One half of a jaw coupling is to be delivered on the drive shaft of a linear module. The motor's half is the customer's.

- Shaft: 14 h6, 20 long, starting 2 mm outside the housing's face, with a 5 x 5 x 16 key standing 2 mm proud.
- Spider: size 19, 40 mm across, six arms of 30 degrees each, on a ring 25.4 across. The other half's three jaws fill every second gap.
- Torque: 8.8 Nm, reversing with each stroke, so it must not work loose on the key.
- It must come off with a hexagon key, from the side.
- Nothing may stand more than 45 mm out from the housing.
- Dry hall, up to about 700 rpm. Yearly need: 200.

Six arms of 30 degrees leave six gaps of 30 degrees, and this half fills three. Each jaw is a 30-degree sector from R13 to R20 and 12 mm long. R13 clears the spider's ring, whose radius is 12.7 mm.

The body is 40 mm across and 25 mm long, so the jaws end 39 mm from the housing.

The load is light. Each jaw pushes with 8,800 / (3 x 16.5) = 178 N. The key presses on about 2 x 11 mm of the hub: 1,257 N / 22 mm² = 57 MPa. Aluminium 6061-T6 bears both. The hub is turned from bar, the jaws are milled and the keyway is broached.

A key alone would rattle at each reversal. A 1.5 mm slit and an M5 cross screw, 13 mm off the axis, clamp the bore on the shaft. The screw head sits in a counterbore reached from the side.

The model, in CadQuery:

```python
"""Jaw hub. About z, its back on z = 0, the keyway toward +x and the slit toward -x."""

import math
import cadquery as cq

LEAD_IN = 0.5  # chamfer of the bore's mouth, the back's rim and the jaws' ends
CLEAR = {3: 3.4, 4: 4.5, 5: 5.5, 6: 6.6}  # ISO 273 clearance holes
STUB_D = 14
STUB_KEY = (5, 16, 3, 2.3)
HUB_D = 40
HUB_L = 25
JAWS, JAW_L, JAW_ANGLE, JAW_INNER_R = 3, 12, 30, 13
SLIT_W = 1.5
HUB_SCREW = 5
HUB_SCREW_OFFSET = 13
HUB_SCREW_Z = 11
HUB_SCREW_SEAT = 6
HUB_COUNTERBORE = 9
SIDES = (-1, 1)


def hub_keyway(bore_d, key):
    """A through keyway toward +x."""
    reach = bore_d / 2 + key[3]
    return cq.Workplane("XY").center(reach / 2, 0).rect(reach, key[0])


def polar(r, degrees):
    return r * math.cos(math.radians(degrees)), r * math.sin(math.radians(degrees))


def jaw_section():
    """One jaw, on +x; it fills the gap between two of the spider's arms, and clears the spider's ring."""
    outer, inner = ([polar(r, side * JAW_ANGLE / 2) for side in SIDES] for r in (HUB_D / 2, JAW_INNER_R))
    return (
        cq.Workplane("XY", origin=(0, 0, HUB_L))
        .moveTo(*outer[0])
        .threePointArc((HUB_D / 2, 0), outer[1])
        .lineTo(*inner[1])
        .threePointArc((JAW_INNER_R, 0), inner[0])
        .close()
    )


jaw = jaw_section().extrude(JAW_L).faces(">Z").edges().chamfer(LEAD_IN)

part = (
    cq.Workplane("XY")
    .circle(HUB_D / 2)
    .circle(STUB_D / 2)
    .extrude(HUB_L)
    .faces("<Z")
    .edges()
    .chamfer(LEAD_IN)
)
for i in range(JAWS):
    part = part.union(jaw.rotate((0, 0, 0), (0, 0, 1), i * 360 / JAWS))

part = part.cut(hub_keyway(STUB_D, STUB_KEY).extrude(HUB_L))
slit = cq.Workplane("XY").box(HUB_D, SLIT_W, HUB_L, centered=(False, True, False)).translate((-HUB_D, 0, 0))
part = part.cut(slit)

# the clamping screw: its head's seat and clearance toward +y, its thread toward -y
screw = cq.Workplane("XZ", origin=(-HUB_SCREW_OFFSET, 0, HUB_SCREW_Z))
seat = screw.workplane(offset=-HUB_SCREW_SEAT)
part = part.cut(seat.circle(HUB_COUNTERBORE / 2).extrude(-HUB_D / 2))
part = part.cut(screw.circle(CLEAR[HUB_SCREW] / 2).extrude(-HUB_D / 2))
part = part.cut(screw.circle(HUB_SCREW / 2).extrude(HUB_D / 2))

result = part
```
